- The fixed backbone of a pipetting gantry: it carries the rails on which a cantilevered beam runs sideways.
- Datum: x from the machine's centreline, heights from the lower rail's centreline, depth from the rails' seat.
- It spans two 2 mm steel side walls, 630 mm apart inside.
- Two rails, 15 mm wide and 510 mm long with M3 holes every 40 mm, lie at heights 0 and 89, centred on x = 28.5.
- Carriages 58.8 mm long need stops at both ends of 445 mm travel, and a home sensor.
- A motor bracket's foot sits at height 45, from x = -256 to -233.
- A beam screw with an 8.5 mm head, at x = 235 and height 16 in front of the plate, is tightened from behind.
- A moving motor passes above, at height 110.8. The rear panel is 37 mm behind the seat.
- Load: 30 N upward, 507 mm in front.
- 300 a year.

Both rails need one flat, common seat, so this is a single plate, milled from 10 mm 6061-T6 and anodised. Rail, stop, bracket and sensor threads are all cut from the same side, which keeps them in line with each other.

It fills the 630 mm between the walls. Three M5 screws at each side enter its ends; 10 mm of thickness leaves 2.5 mm of metal beside each thread. The same thickness gives the rails' M3 × 12 screws 6.5 mm of thread. Every second rail hole is used.

It is 127 mm high: 20 mm below the lower rail's centreline and 18 mm above the upper one's. That stops 3.8 mm short of the passing motor.

Pressing on a tip loads each rail with 30 × 507 / 89 = 171 N, one pulled and one pushed, which tries to twist the plate. How far the tip lifts from this is to be tested.

A 10.5 mm hole lets a key reach the beam's lower screw from behind. Two M5 screw heads stop the carriage.

The part in OpenSCAD (millimetres):

```openscad
// X plate, placed as in the machine: the rails' seat is at y = 312, with the rear toward +y,
// and the lower rail's centreline is at z = 258.

$fn = 96;
eps = 0.1;

SHEET = 2;
WALL_X = 315;
OUTER_X = WALL_X + SHEET;

// Miniature ball rail
RAIL_WIDTH = 15;
CAR_L = 58.8;
RAIL_PITCH = 40;
RAIL_L = 510;

X_TRAVEL = [-384, 61];
PLATE_T = 10;
X_FACE = 312;
SADDLE_X = 190;
X_RAILS = [258, 347];
X_SCREW_Z = 303;
BEAM_X = 230;
MOTOR_X = -256;
PLATE_Z = [238, 365];

RAIL_MIDDLE = SADDLE_X + (X_TRAVEL[0] + X_TRAVEL[1]) / 2;
RAIL_HOLES = floor((RAIL_L - 10) / RAIL_PITCH) + 1;
REACH = CAR_L / 2 + 4.25;  // M5 heads end the travel
BESIDE = RAIL_WIDTH / 2 + 4.75;

SIDE_TAP = 12 + 4 * 0.8;  // screw length and four pitches of M5

// A hole through the plate, along y.
module bore(x, z, d) {
    translate([x, X_FACE - eps, z])
        rotate([-90, 0, 0])
            cylinder(d = d, h = PLATE_T + 2 * eps);
}

module x_plate_taps() {
    for (s = [-1, 1], z = [252, 303, 353])
        translate([s * OUTER_X, X_FACE + PLATE_T / 2, z])
            rotate([0, -s * 90, 0])
                cylinder(d = 5, h = SIDE_TAP);
}

module x_rail_taps() {
    for (z = X_RAILS, k = [0 : 2 : RAIL_HOLES - 1])
        bore(RAIL_MIDDLE + (k - (RAIL_HOLES - 1) / 2) * RAIL_PITCH, z, 3);
}

module x_stop_taps() {
    for (x = [X_TRAVEL[0] - REACH, X_TRAVEL[1] + REACH])
        bore(SADDLE_X + x, X_RAILS[1] - BESIDE, 5);
}

module x_bracket_taps() {
    for (s = [-1, 1])
        bore(MOTOR_X + 16, X_SCREW_Z + s * 14, 4);
}

module x_sensor_tap() {
    bore(SADDLE_X + X_TRAVEL[0] - (CAR_L / 2 + 0.8) - 11, X_RAILS[0] - BESIDE, 3);
}

difference() {
    translate([-WALL_X, X_FACE, PLATE_Z[0]])
        cube([2 * WALL_X, PLATE_T, PLATE_Z[1] - PLATE_Z[0]]);
    bore(BEAM_X + PLATE_T / 2, 274, 10.5);  // reach for the beam's lower screw
    x_plate_taps();
    x_rail_taps();
    x_stop_taps();
    x_bracket_taps();
    x_sensor_tap();
}
```
